Under the burrs of a hand coffee mill, one part must hold the lower shaft bearing exactly in line with the fixed ring burr. Datum: the ring's lower face, on the shaft axis.

- **Ring burr:** round foot, 37.97 mm across, from 0 up to a shoulder at +5. Its lugs have 3.8 mm holes 24.75 mm either side of the axis; 3.5 x 16 mm tapping screws come from below, heads 6.6 mm across, and need 13 mm above +5.
- **Bearing:** bought flanged bush, 8 mm bore, 10 mm outside, 6 mm long with a 15 x 1 mm flange on top.
- **Cone burr:** 32 mm across, sinks to -5 and turns.
- **Drawer:** stay above -17.

Grounds fall through the part and must not pile up. A jammed, leaned-on crank pushes the bearing sideways with about 70 N. Dry coffee, food contact. Quantity: 10,000 a year.

Alignment decides the process. The part is die-cast in aluminium A380, then the 38 mm ring socket and the 10 mm bush seat are bored in one chucking. The ring's foot has 0.03 mm of play.

A short tube carries the socket, with two ears 3 mm thick for the screws; 3 mm leaves the screws their 13 mm above. The tube's outside is 42.5 mm at the ears and narrows downwards with the draft, which clears the screw heads.

The bearing boss, 15 mm across, hangs on a bar whose top lies at -7. The bush's flange then ends at -6, 1 mm under the lowest cone. The bar is only 2.5 mm wide at the top, so little coffee can rest on it, and 5 mm high. About 760 mm² stays open for grounds.

With 35 N on each 10.7 mm arm, taken as a plain cantilever, the stress is 375 / 5.2 = 72 MPa, under half the alloy's yield.

The part in CadQuery (millimetres):

```python
"""Support bar. The socket for the ring burr and the seat of the lower bush are bored in one chucking."""

from math import radians, tan
import cadquery as cq

RING_D = 38
RING_FOOT = 5
SOCKET_D = 42.5
SOCKET_LEAD = 1
BOLT_PITCH, BOLT_HOLE, LUG_W, LUG_R = 49.5, 3.8, 9.5, 3
BAR_W, BAR_H, BAR_DROP, BAR_BOSS, BAR_R, EAR_T = 2.5, 5, 7, 15, 1.5, 3
CAST_DRAFT, CAST_STOCK = 2.5, 0.3
SLEEVE_D = 10
BOLTS = [(x * BOLT_PITCH / 2, 0) for x in (-1, 1)]


def turned(*points):
    """A round piece from its half section, as (radius, height)."""
    return cq.Workplane("XZ").polyline(points).close().revolve(360, (0, 0, 0), (0, 1, 0))


def eared(ear, root):
    """The outline of the tube at its ears: a circle with an ear for each burr screw."""
    return (
        cq.Sketch()
        .circle(SOCKET_D / 2)
        .push(BOLTS)
        .circle(ear / 2)
        .reset()
        .clean()
        .vertices(">Y or <Y")
        .fillet(root)
        .reset()
    )


def bar_casting(top):
    """A short tube with two ears, and across its lower end the bar with the boss of the lower bearing."""
    ears, lean, under, end = eared(LUG_W, LUG_R), tan(radians(CAST_DRAFT)), RING_FOOT - EAR_T, -BAR_DROP - BAR_H
    mouth = RING_D / 2 - CAST_STOCK
    waist = mouth - (top + BAR_DROP) * lean
    windows = (
        cq.Sketch()
        .circle(waist)
        .circle(BAR_BOSS / 2, mode="s")
        .rect(SOCKET_D, BAR_W, mode="s")
        .vertices()
        .fillet(BAR_R)
        .reset()
    )
    openings = (
        cq.Workplane(cq.Plane((0, 0, -BAR_DROP), (1, 0, 0), (0, 0, -1)))
        .placeSketch(windows)
        .extrude(BAR_H, taper=CAST_DRAFT)
    )
    return (
        cq.Workplane("XY", origin=(0, 0, under))
        .placeSketch(ears)
        .extrude(top - under, taper=-CAST_DRAFT)
        .union(turned((0, end), (SOCKET_D / 2 - (under - end) * lean, end), (SOCKET_D / 2, under), (0, under)))
        .cut(turned((0, -BAR_DROP), (waist, -BAR_DROP), (mouth, top), (0, top)))
        .cut(openings)
        .faces(">Z")
        .workplane(origin=(0, 0, 0))
        .pushPoints(BOLTS)
        .hole(BOLT_HOLE)
    )


SOCKET_SECTION = [(RING_D / 2 + SOCKET_LEAD, RING_FOOT), (RING_D / 2, RING_FOOT - SOCKET_LEAD), (RING_D / 2, 2 - BAR_DROP),
                  (RING_D / 2 - 1, 0.5 - BAR_DROP)]

result = (
    bar_casting(RING_FOOT)
    .cut(turned((0, RING_FOOT), *SOCKET_SECTION, (0, SOCKET_SECTION[-1][1])))
    .faces(">Z")
    .workplane(origin=(0, 0, 0))
    .hole(SLEEVE_D)
)
```
